A pair of these uprights guides the moving head of a screw machine. Heights are from the floor of the seat in the machine's table.
- The seat is a 25 mm bore 5 mm deep. Below it, 7 mm of plate with an 11 mm hole takes an M10 x 25 screw from underneath.
- A slit clamp with a 25 mm bore grips the upright from 900 to 915 mm.
- Between them run flanged ball bushings for a 25 mm shaft, and clamp collars are set by hand.
- Normal driving bends each upright with 12.5 N m, a jam with 86 N m.
- The head makes a stroke of 160 mm every few seconds, in a workshop with some oil mist.
- Bushings and collars are slid on from above.
- There is free height up to 1,100 mm. 80 a year.

Ball bushings roll on points, so the surface must be hard as well as round. C45 bar is induction hardened: the skin becomes hard while the core stays tough. It is then ground centreless and chromed against rust. The finished diameter is 25 g6, which is 24.980 to 24.993 mm, measured over the chrome; the model has 24.987 mm. A shaft of 24.96 mm would be too thin for these bushings: it would lie 0.02 mm under the lower limit, and the head would have play. A plain bright bar would soon show tracks from the balls.

In a jam, 86 N m over a section modulus of 1,532 mm³ gives 56 MPa, well within C45.

The length is 1,000 mm, which puts the top 85 mm above the clamp. Both ends have a 1 mm chamfer, so the bushings slide on without losing balls or cutting their seals.

The lower end is tapped M10, 24 mm deep. The screw enters by 18 mm, so it pulls the end face down on the seat before it runs out of thread. Facing and tapping come before hardening. The shaft has no flats or cross holes, and the collars can clamp anywhere.

The model, in build123d:

```python
"""Column."""

from build123d import *

RIGHT, BACK, UP = Vector(1, 0, 0), Vector(0, 1, 0), Vector(0, 0, 1)
ORIGIN = Vector()
CUT = Mode.SUBTRACT
PITCH = {3: 0.5, 4: 0.7, 5: 0.8, 6: 1, 8: 1.25, 10: 1.5, 12: 1.75, 16: 2}
COLUMN_D = 25
COLUMN_L = 1000
COLUMN_FIT = 0.013  # to the middle of g6, over the chrome


def at(point, z=UP, x=None):
    """A place whose z axis points along z."""
    z = Vector(z)
    return Location(Plane(point, x_dir=x or (BACK if abs(z.X) > 0.999 else RIGHT - z * z.X), z_dir=z))


def rods(d, starts, way, length, mode=Mode.ADD):
    with Locations([at(p, way) for p in starts]):
        Cylinder(d / 2, length, align=(Align.CENTER, Align.CENTER, Align.MIN), mode=mode)


def holes(d, starts, way, depth):
    rods(d, starts, way, depth, CUT)


def tapped(m, starts, way, depth, pitch=None):
    """Blind threads, drilled three pitches deeper."""
    pitch = pitch or PITCH[m]
    holes(m, starts, way, depth)
    holes(m - pitch, starts, way, depth + 3 * pitch)


with BuildPart() as p:
    rods(COLUMN_D - COLUMN_FIT, [ORIGIN], UP, COLUMN_L)
    chamfer(p.edges().filter_by(GeomType.CIRCLE), 1)
    tapped(10, [ORIGIN], UP, 24)

result = p.part
```
